Pan and tilt of an outdoor camera head each end in this wheel, driven by a steel worm.

- Worm: one right-hand start, lead 3.15 mm, pitch diameter 14 mm, at a right angle to the wheel and 32.07 mm from its axis. Fifty turns of the worm make one of the wheel.
- Shaft: 22 mm with a 6 × 6 key.
- The wheel fills 16 mm of the shaft, between a bearing and the next part. The worm's axis crosses 11 mm from the bearing's face.
- Only the bearing's inner ring may be touched: nothing beyond 28 mm across may reach that face. The ring is 28.8 mm across in pan but 23.8 mm in tilt, where a seal lies 0.3 mm behind the face.
- Torque 4 N m, 8 N m at peak; up to 60°/s, greased.
- Fitters do not adjust the wheel along its shaft.
- 200 a year.

The worm slides on the teeth at up to 8.3 turns/s × 44 mm = 0.37 m/s, so I pair the steel with phosphor bronze.

The lead fits module 1, and the ratio gives 50 teeth. They are cut by a hob of the worm's size and lead, 14 mm in pitch diameter, fed straight in with its middle 11 mm from the bearing's face. Its thread is 0.25 mm taller than the worm's, for clearance, and 0.04 mm thicker, for play. So the teeth curve round the worm. They cannot slide past it along the shaft: the worm is fitted after the wheel, straight towards it.

The teeth are 10 mm wide and centred on the worm. At 8 N m they carry 8 / 0.025 = 320 N. Teeth straight across the face would not have to be set to the worm's middle, but a straight tooth meets the worm at a point. With radii of 25 × sin 20° = 8.6 mm on the tooth and 7 / sin 20° = 20 mm on the worm, the pressure there would be about 1,300 MPa at 8 N m and still over 1,000 MPa at 4 N m. Even drawn bronze with a yield strength of 400 MPa gives way at about 1.6 × 400 = 640 MPa.

The curved teeth touch the worm along a line, which is at least 7.6 mm long when one tooth carries everything. That is 320 / cos 20° / 7.6 = 45 N/mm. With a radius of at least 7 mm and 80,000 MPa for the stiffness of steel on bronze, the pressure is √(45 × 80,000 / (π × 7)) = about 400 MPa at 8 N m, and 290 MPa at 4 N m. I choose drawn bar with a yield strength of at least 280 MPa, which gives way at about 1.6 × 280 = 450 MPa. The root sees about 78 MPa if the whole width shares the load, and 78 × 10 / 7.6 = 103 MPa if only those 7.6 mm do.

That holds with the worm on the teeth's middle. I ask the head's designer for machined faces that keep it there within 0.05 mm, as fitters do not adjust the wheel. The ends of the teeth lie 5 mm to the side of the worm's axis and 7.8 mm from it, so an error of 0.1 mm would take up 2 × tan 20° × 0.1 × 5 / 7.8 = 0.047 mm there, and worm and wheel have only 0.04 mm of play; 0.05 mm takes up 0.023 mm. Even then one end of the teeth is pressed harder until the bronze has bedded in, so each drive is first run in at no more than 4 N m.

In tilt the bearing stands against a shoulder on its far side, and a stock one may be 0.12 mm narrow. That alone would take up 0.056 mm, and the drive would bind. So I ask the tilt housing's designer to make the bearing's seat 0.15 mm deeper, and to have the bearing pressed in flush with the housing's face and set with retaining compound.

Beside the teeth a 32 mm hub fills the rest of the length. It ends in a nose 27 mm across and 1 mm high, which meets the inner ring alone. In tilt it does so only on a band 0.4 mm wide, outside the bore's lead-in, and the rest of the nose clears the seal by 0.3 mm. The keyway is broached, 2.8 mm deep.

The part in build123d (millimetres):

```python
"""Worm wheel."""

import functools
import math
from build123d import *

ADD = Mode.ADD
CUT = Mode.SUBTRACT
LEAD_IN = 0.5
KEYS = {12: (4, 4, 2.5, 1.8), 17: (5, 3, 1.9, 1.2), 22: (6, 6, 3.5, 2.8)}  # DIN 6885 by shaft, the low form on 17: width, height, depth in shaft and in hub
GEAR_SEAT = 22
GEAR_L = 16
HUB_NOSE = 27
GEAR_HUB = 32
WORM_MODULE = 1
WORM_TEETH = 50
WORM_D = 14
WORM_LEAD = 3.15
WHEEL_FACE = 10
WORM_Y = 32.07  # from the wheel's axis to the worm's
WHEEL_TIP = WORM_Y - WORM_D / 2 + WORM_MODULE
PLANES = {"x": Plane.YZ, "y": Plane.XZ, "z": Plane.XY}
WAYS = {"x": Vector(1, 0, 0), "y": Vector(0, 1, 0), "z": Vector(0, 0, 1)}


def point(axis, spot, level):
    return PLANES[axis].from_local_coords(tuple(spot[:2])) + WAYS[axis] * level


def rect(u0, u1, v0, v1, r=0):
    return [(u0, v0, r), (u1, v0, r), (u1, v1, r), (u0, v1, r)]


def outline(points):
    """A sketch through corners (u, v); a third figure is the corner's radius, or its chamfer if negative."""
    at, runs = [Vector(*p[:2]) for p in points], []
    for k, p in enumerate(points):
        size = p[2] if len(p) > 2 else 0
        back, on = (at[k - 1] - at[k]).normalized(), (at[(k + 1) % len(at)] - at[k]).normalized()
        half = math.radians(back.get_angle(on)) / 2
        leg = size / math.tan(half) if size > 0 else -size
        crown = at[k] + (back + on).normalized() * (size / math.sin(half) - size) if size > 0 else None
        runs.append((at[k] + back * leg, crown, at[k] + on * leg))
    with BuildSketch() as sketch:
        with BuildLine():
            for (start, crown, end), after in zip(runs, runs[1:] + runs[:1]):
                if crown is not None:
                    ThreePointArc(start, crown, end)
                elif (end - start).length > 1e-6:
                    Line(start, end)
                if (after[0] - end).length > 1e-6:
                    Line(end, after[0])
        make_face()
    return sketch.sketch


def prism(axis, points, start, end, mode=ADD, on=Location()):
    """An outline extruded along an axis; its coordinates are the other two, in the order x, y, z."""
    sketch = outline(points) if isinstance(points, list) else points
    way = (Location((0, 0, 0), on.orientation) * Pos(WAYS[axis])).position
    extrude(on * Pos(WAYS[axis] * start) * PLANES[axis].location * sketch, amount=end - start, dir=way, mode=mode)


def seats(axis, spots, level, side=1):
    """Places on a face, with z pointing out of it."""
    return [Plane(point(axis, s, level), x_dir=PLANES[axis].x_dir, z_dir=WAYS[axis] * side).location for s in spots]


def rod(axis, d, start, end, spots=((0, 0),), mode=ADD):
    with Locations(*seats(axis, spots, (start + end) / 2)):
        Cylinder(d / 2, abs(end - start), mode=mode)


def hole(axis, d, start, end, spots=((0, 0),)):
    rod(axis, d, start, end, spots, CUT)


def sink(axis, d, wide, level, side, spots=((0, 0),)):
    """A 90 degree countersink or lead-in at the mouth of a hole."""
    with Locations(*seats(axis, spots, level, -side)):
        Cone(wide / 2, d / 2, (wide - d) / 2, align=(Align.CENTER, Align.CENTER, Align.MIN), mode=CUT)


def seat(axis, d, start, end, spots=((0, 0),)):
    """A fitted bore with a lead-in at its start."""
    hole(axis, d, start, end, spots)
    sink(axis, d, d + 2 * LEAD_IN, start, 1 if start > end else -1, spots)


def hobbed_gap(s):
    """The gap between two teeth on +x, in the plane that lies s along the shaft from the worm's axis, as a hob of the worm's size cuts it; it runs on past the tips."""
    lead, slope = WORM_LEAD / (2 * math.pi), math.tan(math.radians(20))
    roll, z = WORM_TEETH * lead, GEAR_L - WHEEL_FACE / 2 + s
    reach = math.sqrt((WORM_D / 2 + 1.25 * WORM_MODULE) ** 2 - s ** 2)
    root = WORM_Y - reach

    def cut(x, side):
        """Where the hob's flank, at x, touches the turning wheel: there its normal passes through the pitch point."""
        u = WORM_Y - x
        r = math.hypot(u, s)
        y = lead * math.atan2(s, u) + side * (WORM_GAP / 2 - (r - WORM_D / 2) * slope)
        v = (roll - x) / (lead * s / r ** 2 + side * slope * u / r)
        turn = (v - y) / roll
        return x * math.cos(turn) + v * math.sin(turn), v * math.cos(turn) - x * math.sin(turn), z

    levels = [root, (root + WHEEL_TIP) / 2, WHEEL_TIP]
    out, back = [cut(x, 1) for x in levels], [cut(x, -1) for x in levels[::-1]]
    middle = (root, lead * math.atan2(s, reach), z)
    return Wire([Edge.make_spline(out), Edge.make_line(out[-1], back[0]), Edge.make_spline(back), Edge.make_spline([back[-1], middle, out[0]])])


def keyway(bore, start, end, axis="z"):
    w, _, _, deep = KEYS[bore]
    prism(axis, rect(0, bore / 2 + deep, -w / 2, w / 2), start, end, CUT)


def gear_hub(top):
    """Its nose bears on a bearing's inner ring only."""
    rod("z", HUB_NOSE, 0, 1)
    rod("z", GEAR_HUB, 1, top)
    seat("z", GEAR_SEAT, 0, GEAR_L)
    keyway(GEAR_SEAT, 0, GEAR_L)


WORM_BACKLASH = 0.02
WORM_GAP = WORM_LEAD / 2 + WORM_BACKLASH


@functools.cache
def make_worm_wheel():
    low = GEAR_L - WHEEL_FACE
    gap = Solid.make_loft([hobbed_gap(0.13 * WHEEL_FACE * k) for k in range(-4, 5)])  # from just before one face to just past the other
    with BuildPart() as wheel:
        rod("z", 2 * WHEEL_TIP, low, GEAR_L)
        add([Rot(0, 0, 360 * (k + 0.5) / WORM_TEETH) * gap for k in range(WORM_TEETH)], mode=CUT)  # the first tooth lies on +x
        gear_hub(low)
    return wheel.part


result = make_worm_wheel()
```
